In the first stage of an oil-sealed vacuum pump, two opposed vanes slide in a 119.95 mm rotor and sweep a honed iron bore, 140 mm across and 150 mm long, set 10 mm off the rotor's axis. From that axis and the chamber's mid-length, the rotor's 10 mm wide slots have their floors at 16.5 mm, and three springs, 6 mm in outside diameter and 94.5 to 96 mm long in place, cross at -50, 0 and 50 mm to push the pair apart, each kept straight by a 4 mm pin, 92 mm long, that one vane of the pair must hold. At 492 rpm each vane bears 1 bar on the part that stands out, in oil of up to 80 °C; new pumps take 1,200 vanes a year.

These vanes rub on honed iron at π x 0.14 x 8.2 = 3.6 m/s, in oil. I mill them from phenolic laminate, 9.92 mm thick for 0.08 mm of play in the slot. Laminate grows more than iron as it warms, so the length is 149.75 mm, 0.25 mm short of the chamber.

The height is 42 mm. Where the bore is nearest, the root clears the slot's floor by 60 - 42 - 16.5 = 1.5 mm. Where it is farthest, 20 mm stands out and 22 mm is guided. Gas then pushes with 0.1 x 20 x 150 = 300 N, which bends the vane at the rotor's edge with 300 x 10 / (150 x 9.92² / 6) = 1.2 MPa.

The tip is a full round, because the bore leans up to 9° to the vane as it turns. Three 7 mm pockets, 20 mm deep, seat the springs. A 3.98 mm hole goes 10 mm deeper to grip a pin. Every vane has these holes, so one piece serves both places.

CAD program (CadQuery, mm):

```python
"""Long vane, tip up. x runs along the rotor from mid-length; z = 0 is the vane's root, which stands 18 to 38 mm from the rotor's axis as it turns."""

import math
import cadquery as cq

DRILL_POINT, REAM_STOCK, REAM_ROOM = 118, 0.2, 1
STAGE_1 = 150
VANE_T = 10
VANE_H = 42
VANE_PLAY = 0.08
VANE_1 = STAGE_1 - 0.25
SPRING_HOLE = 7
SPRING_POCKET = 20
PIN_HOLE = 3.98
PIN_SUNK = 10
SPRINGS_1 = (-50, 0, 50)
TIP_R = (VANE_T - VANE_PLAY) / 2


def ream(d, depth):
    """Blind reamed hole, drilled a little deeper."""
    drill_r = (d - REAM_STOCK) / 2
    drilled = depth + REAM_ROOM
    tip = drilled + drill_r / math.tan(math.radians(DRILL_POINT / 2))
    return (
        cq.Workplane("XZ")
        .polyline([(0, 0), (d / 2, 0), (d / 2, depth), (drill_r, depth), (drill_r, drilled), (0, tip)])
        .close()
        .revolve(360, (0, 0), (0, 1))
    )


length = VANE_1
springs = SPRINGS_1

vane = (
    cq.Workplane("YZ")
    .moveTo(-TIP_R, VANE_H - TIP_R)
    .lineTo(-TIP_R, 0)
    .lineTo(TIP_R, 0)
    .lineTo(TIP_R, VANE_H - TIP_R)
    .threePointArc((0, VANE_H), (-TIP_R, VANE_H - TIP_R))
    .close()
    .extrude(length / 2, both=True)
)

pockets = cq.Workplane("XY").pushPoints([(x, 0) for x in springs]).circle(SPRING_HOLE / 2).extrude(SPRING_POCKET)
vane = vane.cut(pockets)

pin_hole = ream(PIN_HOLE, SPRING_POCKET + PIN_SUNK)  # one vane of each pair carries the pins
for x in springs:
    vane = vane.cut(pin_hole.translate((x, 0, 0)))

result = vane
```
